Three 2.6 kg vacuum blowers hang from this plate, which parts suction above from exhaust below in a mobile fume extractor and lifts out with them through a 244 × 640 mm window. Seen from above, in mm from its centre, it closes a gasketed 200 × 590 opening with twelve M5 threads on a 218 × 608 rectangle, pitched 109 and 152; at y = 0 and ±200 come an inlet seal of 100 bore, M5 blower bolts at ±62.2, ±62.2 and 4 mm guard rivets at ±65, ±38, and elsewhere 20 mm connectors (58, −100), (−58, 100), M4 handle screws (±48, ±284), M3 sensor studs (±26, ±100), an M5 earth stud (84, −150), M5 hose barbs (58.8, 109.4), (−58.8, −109.4) and a 4 mm tube (58.8, 90.6). A blocked hose lifts it with 12 kPa; 300 a year, indoors.

Everything mounts on one flat sheet, so the blowers can be fitted and wired on a bench and lowered in as a unit. The sheet is 1.9 mm galvanised DX51D, laser cut with no bends. It stays unpainted, because bare zinc gives the earth stud metal contact.

At 236 × 626 mm with 8 mm corners, it clears the window by 4 mm at each side and 7 mm at each end, and still overlaps the opening by 18 mm all round for the gasket.

The three inlets are 100 mm holes, matching the bore of the seals. The holes for the hose barbs are 6.4 mm, for press-in nuts, since 1.9 mm of sheet gives an M5 thread little more than two turns.

With the hose blocked, 0.2 × 0.59 m × 12 kPa = 1.4 kN pushes the plate up, or 118 N on each of the twelve screws. The 100 mm strips between the inlets carry much of the bending; a test at full vacuum must confirm that they hold.

The model, in build123d:

```python
"""Blower plate. Each inlet is open to twice the width of the eye; the fall of pressure from the chamber to the middle eye measures the flow."""

from build123d import *

SHEET = 1.21  # 18 gauge
HEAVY = 1.9  # 14 gauge, floors, blower plates and hooks
CUT_R = 8  # the corners of windows and cover plates
NARROW = 16  # length of the cylinders that cut the holes, ample for the sheet
RIVET_HOLE = 4.1
CLEAR = {3: 3.4, 4: 4.5, 5: 5.5, 6: 6.6, 8: 9}
CLINCH_HOLE = {3: 4.2, 4: 5.4, 5: 6.4}
SIDE_PLAY = 0.2
BASE_L = 945
END_X = BASE_L / 2
IN_X = END_X - SHEET
BAY_X = 297  # walls between the air chambers and the end bays
BULKHEAD_Z = 239  # suction above, exhaust below
BOND_Y, BOND_Z = -285, 440  # the base's earth stud
HANDLE_PITCH = 96
HANDLE_THREAD = 4
MODULE_X = 164
MODULE = (236, 626)
MODULE_SCREW_GRID = (109, 152, 3, 5)
MODULE_HANDLE_Y, MODULE_EARTH_XY = 284, (84, -150)
MODULE_GAP = 2
MODULE_Z = BULKHEAD_Z + MODULE_GAP  # underside of the plate
BLOWER_Y = (-200, 0, 200)
MOUNT_R = 88
INLET_D = 100
GUARD_RIVET_GRID = (130, 76, 2, 2)
M23_XY = (58, -100)
M23_FOOT_D = 20
SENSOR_XY = (0, 100)
SENSOR_HOLES = 52
PROBE_SPAN = 108
PROBE_TURN, PROBE_HOLE = 57, 4.2
PANEL_YZ = (56, 324)
PANEL_POST = (7.1, 5, 25)
INLET_SENSOR_XY = (-163, -70)
EARTH_XY = (207, 30)
EARTH_STUD_D = 5
FRONT, REAR = (-1, 0, 0), (1, 0, 0)
NEAR = (0, -1, 0)
OVER = Rot(180, 0, 0)


def seat(point, out):
    """A fastener that bears at point, with its head toward out."""
    return Plane(point, z_dir=out).location


def frame(origin, x_dir, z_dir):
    return Plane(origin, x_dir=x_dir, z_dir=z_dir).location


def twice(*places):
    """These places, and the same after half a turn about z."""
    return [*places, *(Rot(0, 0, 180) * p for p in places)]


def within(outer, inner):
    return [a * b for a in outer for b in inner]


def behind(places, grip):
    """The same places on the far side of a sheet as thick as grip, turned over; here for the handles' screws."""
    return [p * Pos(0, 0, -grip) * OVER for p in places]


def grid(pitch_x, pitch_y, columns, rows):
    return [Pos((i - (columns - 1) / 2) * pitch_x, (k - (rows - 1) / 2) * pitch_y) for i in range(columns) for k in range(rows)]


def border(pitch_x, pitch_y, columns, rows):
    """The outer places of a grid."""
    return [p for n, p in enumerate(grid(pitch_x, pitch_y, columns, rows)) if n // rows in (0, columns - 1) or n % rows in (0, rows - 1)]


def ring(radius, count, start=0):
    return [Rot(0, 0, start + k * 360 / count) * Pos(radius, 0) for k in range(count)]


MODULE_AT, BLANK_AT = twice(Pos(MODULE_X, 0, MODULE_Z))
PANEL_AT = frame((BAY_X + PANEL_POST[2], *PANEL_YZ), NEAR, REAR)
INLET_AT = [MODULE_AT * Pos(0, y) for y in BLOWER_Y]
LUGS = ring(MOUNT_R, 4, 45)
MOUNT_AT = within(INLET_AT, LUGS)
SENSOR_AT = within([MODULE_AT], twice(Pos(*SENSOR_XY)))  # flow, vacuum
SENSOR_AT += [PANEL_AT * Pos(*INLET_SENSOR_XY, SHEET) * Rot(0, 0, -90) * OVER]  # inlet
PROBE_AT = MODULE_AT * Rot(0, 0, PROBE_TURN)
PROBE_LEGS = [PROBE_AT, PROBE_AT * Pos(PROBE_SPAN, 0)]
TAP_AT = within([MODULE_AT], twice(Pos(0, BLOWER_Y[2]) * Rot(0, 0, -PROBE_TURN) * Pos(PROBE_SPAN, 0) * OVER))
MODULE_SOCKET_AT = within([MODULE_AT], twice(Pos(*M23_XY, HEAVY)))  # mains, signals
MODULE_HANDLE_AT = within([MODULE_AT], twice(Pos(0, MODULE_HANDLE_Y, HEAVY) * Rot(0, 0, 90)))
GUARD_RIVETS = within(within(INLET_AT, [Pos(0, 0, HEAVY + SHEET)]), grid(*GUARD_RIVET_GRID))
MODULE_HOLES = border(*MODULE_SCREW_GRID)
MODULE_HANDLE_SCREWS = behind(within(MODULE_HANDLE_AT, grid(0, HANDLE_PITCH, 1, 2)), HEAVY)
SENSOR_STUDS = within([p * Pos(0, 0, t) * OVER for p, t in zip(SENSOR_AT, (HEAVY, HEAVY, SHEET))], grid(SENSOR_HOLES, 0, 2, 1))
EARTH_SEATS = [PANEL_AT * Pos(*EARTH_XY, SHEET), seat((IN_X, BOND_Y, BOND_Z), FRONT), MODULE_AT * Pos(*MODULE_EARTH_XY) * OVER]
EARTH_STUDS = [p * Pos(0, 0, -t) for p, t in zip(EARTH_SEATS, (SHEET, SHEET, HEAVY))]


def plate(length, width, t, at=(0, 0), radius=0, mode=Mode.ADD):
    with BuildSketch() as outline, Locations(at):
        RectangleRounded(length, width, radius) if radius else Rectangle(length, width)
    extrude(outline.sketch, t, mode=mode)


def pierce(place, fasteners, d):
    """Holes for these fasteners, in the piece that stands at this place."""
    with Locations(*(place.inverse() * p for p in fasteners)):
        Cylinder(d / 2, NARROW, mode=Mode.SUBTRACT)


def module_sheet(t, hole=CLEAR[5]):
    plate(*MODULE, t, radius=CUT_R)
    with Locations(*MODULE_HOLES):
        Hole(hole / 2)


with BuildPart() as part:
    module_sheet(HEAVY)
    with Locations(*((0, y) for y in BLOWER_Y)):
        Hole(INLET_D / 2)
    pierce(MODULE_AT, GUARD_RIVETS, RIVET_HOLE)
    pierce(MODULE_AT, MOUNT_AT, CLEAR[5])
    pierce(MODULE_AT, SENSOR_STUDS, 3)
    pierce(MODULE_AT, EARTH_STUDS[2:], EARTH_STUD_D)
    pierce(MODULE_AT, MODULE_HANDLE_SCREWS, CLEAR[HANDLE_THREAD])
    pierce(MODULE_AT, MODULE_SOCKET_AT, M23_FOOT_D + SIDE_PLAY)
    pierce(MODULE_AT, TAP_AT, CLINCH_HOLE[5])
    pierce(MODULE_AT, PROBE_LEGS, PROBE_HOLE)

result = part.part
```
